A drone's camera mount runs on two small batteries that ride on its turning arm. The crew swaps them by hand between flights, without tools.

- Arm: upright round tube, 25 mm diameter, free over 89 mm of height. Heights count from the bottom of this free length.
- Below height 0 the tube enters a housing 34 wide, which the batteries may pass on either side, behind the tube's axis and down to height −36. Forward of the axis the housing widens from height −28 down, and below −36 it swells to 77 wide.
- Batteries: 28 deep × 30 wide × 96 tall, 140 g each. The back has a groove 12 wide, 4.15 high and 1.3 deep, its lower edge 64.85 above the base. The front has a full-height groove 3.8 wide and 1.5 deep, off which the battery can be keyed.
- They must stay in through a 2.5 g landing, 3.5 N each.
- Dry, dusty air; 60 holders a year.

Pockets, keys and spring latches in one piece would need a costly mould, and 60 a year does not pay for it. Printed from PA12 powder, they come out together, and the nylon is springy enough for the latches.

A ring 38 mm tall with a 25.4 mm bore is bonded to the tube. A pocket hangs on each side of it, with its floor 31 mm below the free length, so the inner walls pass the housing with 0.7 mm to spare. The pockets are 71 mm deep, and 25 mm of battery stands out to grip.

Each back wall is slit twice to form a tongue 2 mm thick. Its hook stands out 1.3 mm, about 20 mm from the root: strain 3 × 2 × 1.3 / (2 × 20²) = 1 %. The hook's holding face slopes at 45°, so a firm pull frees the battery. A 3 mm rib on the front wall fits the key groove and refuses a battery put in backwards.

CAD program (build123d, mm):

```python
"""Battery holder. Sits on the upright of the pan tube; z = 0 is the floor of its two pockets, each with a sprung latch and a key."""

import math
from types import SimpleNamespace as Sizes
from build123d import *

BOND = 0.2  # glue line
STRUT = Sizes(d=25, wall=0.8)
PACK = Sizes(l=28, w=30, h=96, x=-21, y=35, z=286, ring=(319, 357), latch=66, key=(3, 1.5))
X, Y, Z = Vector(1, 0, 0), Vector(0, 1, 0), Vector(0, 0, 1)
CUT = Mode.SUBTRACT
STANDING = (Align.CENTER, Align.CENTER, Align.MIN)
BOTH = (1, -1)


def outline(*corners, r=0):
    """A polygon; a corner's third number, or else r, is its radius."""
    points = [c[:2] for c in corners]
    area = sum(a[0] * b[1] - b[0] * a[1] for a, b in zip(points, points[1:] + points[:1]))
    with BuildSketch() as sketch:
        Polygon(*(points if area > 0 else points[::-1]), align=None)
        for corner in corners:
            if radius := corner[2] if len(corner) > 2 else r:
                fillet(sketch.vertices().sort_by_distance((*corner[:2], 0))[0], radius)
    return sketch.sketch


def oblong(u0, u1, v0, v1, r=0):
    return outline((u0, v0), (u1, v0), (u1, v1), (u0, v1), r=r)


def discs(d, *centres):
    with BuildSketch() as sketch:
        with Locations(*(centres or [(0, 0)])):
            Circle(d / 2)
    return sketch.sketch


def slots(width, *spans):
    """Round-ended slots, each from centre to centre."""
    with BuildSketch() as sketch:
        for a, b in spans:
            with Locations(((a[0] + b[0]) / 2, (a[1] + b[1]) / 2)):
                SlotCenterToCenter(math.dist(a, b), width, rotation=math.degrees(math.atan2(b[1] - a[1], b[0] - a[0])))
    return sketch.sketch


def along(axis, sketch, start, end, mode=Mode.ADD):
    """Extrudes a sketch from start to end on X (drawn in y, z), Y (x, z) or Z (x, y)."""
    low, high = sorted((start, end))
    plane = Plane.YZ.offset(low) if axis == X else Plane.XZ.offset(-high) if axis == Y else Plane.XY.offset(low)
    extrude(plane * sketch, amount=high - low, dir=plane.z_dir, mode=mode)


def drill(points, way, d, depth):
    with Locations(*[Plane(point, z_dir=way).location for point in points]):
        Cylinder(d / 2, depth, align=STANDING, mode=CUT)


low, high = (z - PACK.z for z in PACK.ring)
l, w = PACK.l / 2 + 0.3, PACK.w / 2 + 0.3
with BuildPart() as part:
    along(Z, discs(STRUT.d + 7), low, high)
    along(Z, oblong(-16, -6, -PACK.y, PACK.y), low, high)
    for y in (PACK.y, -PACK.y):
        along(Z, oblong(PACK.x - l - 2, PACK.x + l + 2, y - w - 2, y + w + 2, 6), -3, high)
        along(Z, oblong(PACK.x - l, PACK.x + l, y - w, y + w, 4), 0, high, CUT)
        back, front, (key_w, key_h) = PACK.x - l, PACK.x + l, PACK.key
        along(Y, outline((front, 0), (front, high), (front - key_h, high - key_h), (front - key_h, 0)), y - key_w / 2, y + key_w / 2)
        along(X, slots(1.5, *[((y + s * 9, high - 24), (y + s * 9, high)) for s in BOTH]), back - 2, back, CUT)
        along(Y, outline((back, PACK.latch - 1.4), (back + 1.3, PACK.latch - 0.1), (back + 1.3, PACK.latch + 0.3), (back, PACK.latch + 3)), y - 5, y + 5)
    drill([(0, 0, low)], Z, STRUT.d + 2 * BOND, high - low)

result = part.part
```
